A steel sound cover stands over a feeder bowl in which small rings rattle. Three of its walls are lined. Design the lining for the fourth, through which a feeding track enters.

The free space on that wall is 707 mm long, between the linings of the walls beside it, and 591 mm high, from the stand's top plate to the cover's roof. Its lower left corner, seen from outside, is the datum. The wall has an opening 110 mm wide, centred at 540.5 mm, which is open below and ends 455 mm up. The track's vibrating drive crosses it 10° off square, 44 mm wide, centred at about 549 mm, and its top is at 431 mm.

The cover is lowered over the track with its linings in place, and must not drag on the plate. Most of the noise lies above 2 kHz. Six a year.

Foam absorbs best where its thickness is near a quarter of the wavelength. At 20 mm that is 343 / (4 × 0.02) = 4.3 kHz, in the range of rattling metal. Thinner foam would only work higher up.

The sheet is 705 × 583 mm. It stays 1 mm clear of the linings at both ends, so it can be glued in last without squeezing. It starts 2 mm above the stand's plate, so it doesn't drag as the cover comes down, and ends 6 mm under the roof.

Its port follows the wall's: 110 mm wide and open at the bottom, because the cover comes down over the track. Through 20 mm of foam, the skewed drive takes up about 48 mm, which leaves at least 20 mm on either side and 24 mm above. Foam that touched it would damp the track.

Laser cutting needs no die, which suits six a year.

The part in OpenSCAD (millimetres):

```openscad
// Hood port lining, seen from outside. The origin is its own lower left corner, 1 mm to the right of the datum and 2 mm above it; z points out toward the wall.

$fn = 96;

FRONT_STAND_LENGTH = 750;
FRONT_STAND_TOP = 535;
TOP_T = 10;
HOOD_TOP = 1138;
HOOD_T = 1.5;
FOAM_T = 20;
TRACK_PORT = [110, 1000];  // opening for the track: its width, and its head's height above the floor; it is open below
FRONT_PORT_Y = 562;
eps = 0.1;

hood_lining_size = [
    FRONT_STAND_LENGTH - 2 * HOOD_T - 2 * FOAM_T - 2,
    HOOD_TOP - FRONT_STAND_TOP - 2 * TOP_T
];

module track_port(y, sill, floor) {
    width = TRACK_PORT[0];
    head = TRACK_PORT[1];
    r = 8;
    translate([y, (sill + head) / 2 - floor])
        offset(r = r)
            square([width - 2 * r, head - sill - 2 * r], center = true);
}

module ported_plate(size, thickness, y, sill, floor) {
    difference() {
        cube([size[0], size[1], thickness]);
        translate([0, 0, -eps])
            linear_extrude(height = thickness + 2 * eps)
                track_port(y, sill, floor);
    }
}

ported_plate(hood_lining_size, FOAM_T, FRONT_PORT_Y - HOOD_T - FOAM_T - 1, 0, FRONT_STAND_TOP + TOP_T + 2);
```
